This side plate closes a tilting ball-throwing head, opposite the plate that holds its motors. Datum: tilt axis 0, y rearward, z up, on the plate's face.

Inside:
- three 10 mm posts, M5, at (29.7, 51.4), (51.8, −44.7) and (95.7, −21.8)

Outside:
- a hollow pivot pin on the axis, with an 8.65 mm pilot 1.8 mm long, held by an M6 screw through it
- a toothed sector on two 9 mm bosses at (62.0, ±22.6), with 4.2 mm tapping screws from inside
- a stop spacer, 10 mm across and 40 long, M5, at (19.0, 32.9); it can take 240 N about 32 mm out

Two spinning 8 mm shaft ends cross the plate's plane at (−48, ±83); stay well clear of them.

The pivot takes about 300 N of recoil per shot, 31 mm outside the plate. Outdoor air, under a cover. Quantity 6,000 a year.

All the interfaces lie in one plane, so a flat laser-cut plate does the job with no bend. S355 at 3 mm suits the load: 300 N x 31 mm is 9.3 N m, which about 60 mm of plate beside the pivot takes at roughly 100 MPa.

The outline reaches back to the posts and the sector and stops 16 mm ahead of the pivot. That keeps it away from both shaft ends. Corners are rounded by 10 or 12 mm.

The pivot hole is 8.7 mm and reamed, because it sets the tilt axis. It works from both sides: an M6 clinch nut is pressed in from inside, and the pin's pilot enters from outside. The screw then only clamps, while the pilot takes the sideways load. The stop spacer gets an M5 clinch nut in a 6.4 mm hole.

Post holes are 5.3 mm and sector holes 4.5 mm, plain clearance. The plate is powder coated, with the pivot hole and the stop's nut hole masked by 14 mm discs on both faces. The 8.65 mm pilot has only 0.05 mm of play, and a coat of 0.06 mm on the hole's wall would narrow it by 0.12 mm. Bare steel under the pin, the spacer and the nuts also keeps their screws tight. The discs leave a bare rim of up to 2.7 mm round the spacer and the nuts, which would rust outdoors, so it is touched up with paint once the screws are tight.

The part in CadQuery (millimetres):

```python
"""Cheek, the side plate. y and z run from the tilt axis as in the brief; x = 0 is the head's middle, so the plate lies at x -48 to -45, with its outside toward -x."""

import math
import cadquery as cq

CLINCH = {3: (4.2, 6.3, 1.5), 4: (5.4, 7.9, 2), 5: (6.4, 8.7, 2), 6: (8.7, 11, 4)}  # self-clinching nuts: hole, body, height
STOP_R = 38
STOP_ANGLE = 60
SECTOR_SCREW_R = 66
SECTOR_SCREW_ANGLE = 20
HEAD_X, CHEEK_T = 45, 3  # inner faces of head plate and cheek
ELBOW_R = 70
ELBOW_TURN = 55
ELBOW_LEG = 20
ELBOW_POSTS = ((21, 0), (119, -12), (119, 12))  # posts round the curved ball guide in the head: radius from the bend's centre, and angle from the middle of the bend


def polar(r, degrees):
    return r * math.cos(math.radians(degrees)), r * math.sin(math.radians(degrees))


SECTOR_SCREWS = [polar(SECTOR_SCREW_R, s * SECTOR_SCREW_ANGLE) for s in (-1, 1)]
POSTS = [(ELBOW_LEG + y, ELBOW_R + z) for r, a in ELBOW_POSTS for y, z in [polar(r, ELBOW_TURN / 2 + a - 90)]]
PIVOT_HOLE = (0, 0)  # takes a clinch nut from inside and a pin's pilot from outside
STOP_NUT = polar(STOP_R, STOP_ANGLE)

# corners (y, z, radius)
corners = [(-16, -14, 10), (46, -60, 12), (108, -32, 12), (108, -6, 12), (32, 72, 10), (-16, 14, 10)]

cheek = (
    cq.Workplane("YZ", origin=(-HEAD_X - CHEEK_T, 0, 0))
    .polyline([(y, z) for y, z, _ in corners])
    .close()
    .extrude(CHEEK_T)
)
for y, z, radius in corners:
    corner = cq.selectors.NearestToPointSelector((-HEAD_X - CHEEK_T / 2, y, z))
    cheek = cheek.edges("|X").edges(corner).fillet(radius)

holes = [
    ([PIVOT_HOLE], CLINCH[6][0]),
    ([STOP_NUT], CLINCH[5][0]),
    (POSTS, 5.3),
    (SECTOR_SCREWS, 4.5),
]
for points, d in holes:
    cheek = cheek.cut(
        cq.Workplane("YZ", origin=(-HEAD_X - CHEEK_T - 0.5, 0, 0))
        .pushPoints(points)
        .circle(d / 2)
        .extrude(CHEEK_T + 1)
    )

result = cheek
```
